A rope idler in a hip drive turns on a double-row ball bearing, 12 mm bore and 7 mm wide, and this part carries the bearing and lets a fitter tighten the rope. Measured up from a flat seat on the frame come a 1 mm rope guard with a 12.3 mm bore, a 0.5 mm shim and the bearing's inner ring; one M5 screw with an 8 mm hexagon head goes into the seat and must clamp them all. The fitter has to shift the idler by at least 4 mm sideways with spanners that come in from the side; in use the rope loads the bearing with up to 760 N. The yearly need is 1,200.

Turning the part about its own screw moves the idler without a slide or a second fastener. The 5.3 mm hole is therefore 2.5 mm off the journal's centre, which gives 5 mm of travel over half a turn.

It is turned from 7075 bar, then drilled and given its flats. The journal is 12.01 mm for a press fit in the bearing. It is 8.3 mm long where guard, shim and bearing stack up to 8.5, so the screw clamps the stack and the post never touches the seat.

The 4 mm collar above has a 13 mm hexagon, 3 mm high. One spanner holds the setting there while another tightens the screw. The first must be a thin one, no more than 3 mm, such as a cone spanner for bicycle hubs: a common 13 mm spanner is 5 to 6 mm thick and would cover 2 to 3 mm of the screw's 3.5 mm head. The thin spot is between hole and journal, 0.85 mm; the pressed bearing ring surrounds most of its length.

The part in build123d (millimetres):

```python
"""Sheave post. Eccentric. Open spanners reach it from the side: a thin one of 13 turns it to tighten the rope, and one of 8 turns the screw that clamps it with the bearing's ring, the shim and the guard.
The origin is on the journal's axis in the collar's top face, under the screw's head; z runs down toward the seat, which lies at 12.5."""

from math import radians, sin, tan
from build123d import *

def oblong(x0, x1, y0, y1, r=0):
    return [(x0, y0, r), (x1, y0, r), (x1, y1, r), (x0, y1, r)]


JOURNAL = 0.01  # so much over size: the shafts in ball bearings (k5, m5)
ECCENTRICITY = 2.5
SHEAVE_SEAT = 5
POST_COLLAR = 4
POST_FLATS = 13


def turning(points):
    return 1 if sum(a[0] * b[1] - b[0] * a[1] for a, b in zip(points, [*points[1:], points[0]])) > 0 else -1


def outline(points, radius=0):
    """A face through corners (x, y) or (x, y, corner radius)."""
    points, corners, edges = points[::turning(points)], [], []
    for k, p in enumerate(points):
        here, r = Vector(*p[:2]), p[2] if len(p) > 2 else radius
        back, on = ((Vector(*q[:2]) - here).normalized() for q in (points[k - 1], points[(k + 1) % len(points)]))
        half = radians(back.get_angle(on)) / 2
        corners.append((here + back * r / tan(half), here + (back + on).normalized() * (r / sin(half) - r), here + on * r / tan(half)) if r > 0 and half < 1.56 else (here,))
    for corner, following in zip(corners, [*corners[1:], corners[0]]):
        if len(corner) > 1:
            edges.append(Edge.make_three_point_arc(*corner))
        if (following[0] - corner[-1]).length > 1e-6:
            edges.append(Edge.make_line(corner[-1], following[0]))
    return Face(Wire(edges))


def pad(points, start, end, plane=Plane.XY, radius=0, mode=Mode.ADD):
    """Feature: an outline extruded between two heights above a plane."""
    return extrude(plane.offset(start) * outline(points, radius), amount=end - start, dir=plane.z_dir, mode=mode)


def pocket(points, start, end, plane=Plane.XY, radius=0):
    return pad(points, start, end, plane, radius, Mode.SUBTRACT)


def bosses(centres, d, start, end, plane=Plane.XY, mode=Mode.ADD):
    """Feature: round bosses between two heights above a plane."""
    discs = [plane.offset(start).location * Pos(*c[:2]) * Face(Wire.make_circle(d / 2)) for c in centres]
    return extrude(discs, amount=end - start, dir=plane.z_dir, mode=mode)


def holes(centres, d, start, end, plane=Plane.XY):
    return bosses(centres, d, start, end, plane, Mode.SUBTRACT)


def turned(profile, place=Location(), mode=Mode.ADD):
    """Feature: a half section of (diameter, z) or (diameter, z, radius) revolved about z."""
    section = place * (Plane.XZ * outline([(p[0] / 2, *p[1:]) for p in profile]))
    return revolve(section, Axis.Z.located(place), mode=mode)


SHEAVE_ROPE_Z = 3.5
POST_L = POST_COLLAR + SHEAVE_ROPE_Z + SHEAVE_SEAT - 0.2
SHEAVE_POST = [(0, 0), (14.4, 0), (14.4, POST_COLLAR), (12 + JOURNAL, POST_COLLAR), (12 + JOURNAL, POST_L - 0.3), (11.4, POST_L), (0, POST_L)]

with BuildPart() as post:
    turned(SHEAVE_POST)
    for k in range(6):
        pocket(oblong(POST_FLATS / 2, POST_FLATS, -POST_FLATS, POST_FLATS), 0, POST_COLLAR - 1, Plane(Rot(0, 0, 30 + 60 * k)))
    holes([(ECCENTRICITY, 0)], 5.3, 0, POST_L)

result = post.part
```
